Wire wound on a steel stator tooth must be kept off the stack's end and must not spill inward or outward; this part does that at the front of each of a 200 V motor's twelve teeth. Heights are from the stack's face and radii from the motor's axis: the tooth is 5 mm wide between radii 18.2 and 24.2 mm, has 1.2 mm holes at 18.4 and 25.2 mm, and its slot film stands 2 mm proud. The winding builds up 1.6 mm at the inner end and 3.3 mm at the outer; the stator bore is 34.2 mm, the housing leaves 52.8 mm across and 7.3 mm of height, and the next tooth, 30° away, slides in along the axis with a 1.2 mm round hook at radius 26.3 mm that reaches 1 mm over the joint; 360,000 are needed a year.

A saddle between two cheeks does the whole job, and it moulds in a simple two-part tool. Glass-filled, flame-retardant PBT suits a part that touches hot wire at mains voltage.

The saddle is 2.3 mm high, so the first turn passes above the slot film's 2 mm. Its top edges are rounded by 0.3 mm to spare the enamel.

The winding tops out at 3.9 mm inside and 5.6 mm outside. The cheeks are 4.6 and 6 mm high, so each stands above the turns beside it, and the taller still leaves 1.3 mm of the housing's height. The outer cheek ends at 52 mm diameter.

The outer cheek is 12.4 mm wide, but its ends slope back at 25°. With straight ends the next tooth's hook would strike it on the way in.

Two tapered pegs, 1.5 mm long, locate the part in the stack until the coil holds it down. The cheeks have 1° of draft.

The part in build123d (millimetres):

```python
"""Front insulator."""

import math
from build123d import *

STATOR_D = 55
TOOTH_W = 5
SHOE_SLOPE = 20
SLOT_IN = 18.2  # axis to the shoe's root
SLOT_OUT = 24.2  # axis to the yoke
PEG_D = 1.2  # seats of the insulators' pegs
PEGS = [(18.4, 0), (25.2, 0)]
PEG_L = 1.5
PEG_PLAY = 0.1
INSULATOR_T = 2.3
INSULATOR_BORE = 34.4
INSULATOR_W = (8.6, 12.4)  # inner and outer cheek
CHEEK_H = (4.6, 6)  # inner and outer; both stand above the end turns
CHEEK_D = (52, 53.4)  # front and rear
CHEEK_RELIEF = 25  # the ends of the outer cheek let the next tooth's tongue slide by
MOULD_DRAFT = 1
WIRE_R = 0.3  # the first turn's bend
BELOW = (Align.CENTER, Align.CENTER, Align.MAX)


def tan(angle):
    return math.tan(math.radians(angle))


def insulator(outside):
    """The end plate of a tooth: a saddle between two cheeks, and two pegs."""
    tip = SLOT_IN - (INSULATOR_W[0] - TOOTH_W) / 2 * tan(SHOE_SLOPE)
    inner = [(0, INSULATOR_W[0] / 2), (tip, INSULATOR_W[0] / 2), (SLOT_IN, TOOTH_W / 2)]
    outer = [(SLOT_OUT, INSULATOR_W[1] / 2), (STATOR_D / 2, INSULATOR_W[1] / 2 - (STATOR_D / 2 - SLOT_OUT) * tan(CHEEK_RELIEF))]
    with BuildPart() as plate:
        with BuildSketch(Plane.YZ.offset(SLOT_IN - 0.5)):
            Rectangle(TOOTH_W, INSULATOR_T, align=(Align.CENTER, Align.MIN))
            fillet(vertices().group_by(Axis.Y)[-1], WIRE_R)
        extrude(amount=SLOT_OUT - SLOT_IN + 1)
        with BuildSketch():
            Polygon(*[(x, -y) for x, y in inner], *inner[::-1], align=None)
            Circle(INSULATOR_BORE / 2, mode=Mode.SUBTRACT)
        extrude(amount=CHEEK_H[0], taper=MOULD_DRAFT)
        with BuildSketch():
            Polygon(*[(x, -y) for x, y in outer], *outer[::-1], align=None)
            Circle(outside / 2, mode=Mode.INTERSECT)
        extrude(amount=CHEEK_H[1], taper=MOULD_DRAFT)
        with Locations(*PEGS):
            Cone((PEG_D - PEG_PLAY) / 2 - 0.1, (PEG_D - PEG_PLAY) / 2, PEG_L, align=BELOW)
    return plate.part


with BuildPart() as front:
    add(insulator(CHEEK_D[0]))

result = front.part
```
